On the front of a mobile robot, two bars take charging current from a dock's sliding brushes; this is one bar, 600 a year. It lies in an insulating block, in a seat 139.4 mm long and 5 mm deep whose ends continue as ramps for the brushes, so its face must end level with them. The other bar's centre line is 30 mm away. Counted from the bar's middle, brass spacers 10 mm across end at the seat's floor 39.5 mm to each side; M6 countersunk screws with 90° heads pass through them. Both spacers take clamping force, and one of them the current, 30 A. Brushes wear the face, and a worn bar must come out forwards from its close seat. Dry indoor air.

Current and wear at the face decide this part. It is copper, 139 x 18 x 5 mm, nickel plated so that the contact face doesn't tarnish. The length leaves 0.2 mm at each end of the seat, and the 18 mm width leaves 12 mm of air to the other bar.

The blank is laser cut, then drilled, countersunk, tapped and tumbled. The countersinks are 13.4 mm wide, so no M6 head stands up into the path of the brushes. Through a countersink about 45 mm² of copper remains, which carries 30 A at 0.7 A/mm².

Two M3 threads, 17 mm each side of the middle, take screws for pulling a worn bar out of its seat.

The part in CadQuery (millimetres):

```python
"""Contact bar."""

import cadquery as cq

BAR_L = 139
BAR_H = 18
BAR_T = 5
BAR_SCREW_X = 39.5
BAR_PULL_X = 17
SIDES = (1, -1)
CLEAR = {3: 3.4, 4: 4.5, 5: 5.5, 6: 6.6, 8: 9}  # clearance holes, ISO 273 medium


def both(points):
    """The points and their mirror images across the middle."""
    return [(s * u, v) for s in SIDES for u, v in points]


bar = (
    cq.Workplane("XY", origin=(0, 0, -BAR_T))
    .box(BAR_L, BAR_H, BAR_T, centered=(True, True, False))
    .faces(">Z")
    .workplane()
    .pushPoints(both([(BAR_SCREW_X, 0)]))
    .cskHole(CLEAR[6], 2 * 6.72, 90)  # for ISO 10642 M6
    .pushPoints(both([(BAR_PULL_X, 0)]))
    .hole(3)  # M3, for pulling a worn bar
)

result = bar
```
